A scrubber's suction bar rides on two small castors behind it, which set the height of its blades. Each needs an arm.

The bar is an 8 mm plate of aluminium 5052, bare and always wet. Its rear edge passes 54 mm ahead of the castor's stem, measured along the direction of travel, and lies 20° off square to it. The arm may lie on the bar's upper face and be welded there; at least 40 mm of plate is free ahead of the edge.

The stem is M10 and stands upright. Turning it in the arm must raise or lower the castor by 6 mm, and a lock nut, 16 mm across flats, then sits on top. The castor swivels freely below, its wheel trailing the stem by 22 mm. Reckon with 100 N upward on each, knocks included. Yearly need: 2,000.

Welding to a bare aluminium bar in water calls for the same metal, so the arm is 5052 plate, 8 mm thick, laser cut and TIG welded.

It is a plain bar with round ends, 32 mm wide and 102 mm long. The stem's hole lies 16 mm from one end. From there up to 54 mm overhangs, and about 30 mm lies on the suction bar for the weld. The load comes up through the wheel, 22 mm behind the stem, so at the bar's edge 100 N gives 100 × (54 + 22)/341 = 22 MPa, low enough to leave room for the softened metal beside the weld.

The hole is tapped M10, so the stem itself is the height adjuster: 6 mm is four turns, and the nut locks it. The full 8 mm thickness carries thread. Flat and symmetrical, one piece fits both sides and can be welded at whatever angle the bar needs.

CAD program (FreeCAD, mm):

```python
"""Castor arm. The stem's axis is x = y = 0, -y points along the arm towards the suction bar, and z = 104 is the bar's upper face."""

import FreeCAD as App
import Part
from FreeCAD import Vector

BAR_TOP = 104
BAR_T = 8
TAIL_ARM = (70, 32)

length, width = TAIL_ARM
r = width / 2
face = Part.Face(Part.Wire([
    Part.LineSegment(Vector(r, -length, BAR_TOP), Vector(r, 0, BAR_TOP)).toShape(),
    Part.Arc(Vector(r, 0, BAR_TOP), Vector(0, r, BAR_TOP), Vector(-r, 0, BAR_TOP)).toShape(),
    Part.LineSegment(Vector(-r, 0, BAR_TOP), Vector(-r, -length, BAR_TOP)).toShape(),
    Part.Arc(Vector(-r, -length, BAR_TOP), Vector(0, -length - r, BAR_TOP), Vector(r, -length, BAR_TOP)).toShape(),
]))

piece = face.extrude(Vector(0, 0, BAR_T))
piece = piece.cut(Part.makeCylinder(10 / 2, BAR_T + 4, Vector(0, 0, BAR_TOP - 2)))

result = piece
Part.show(result)
```
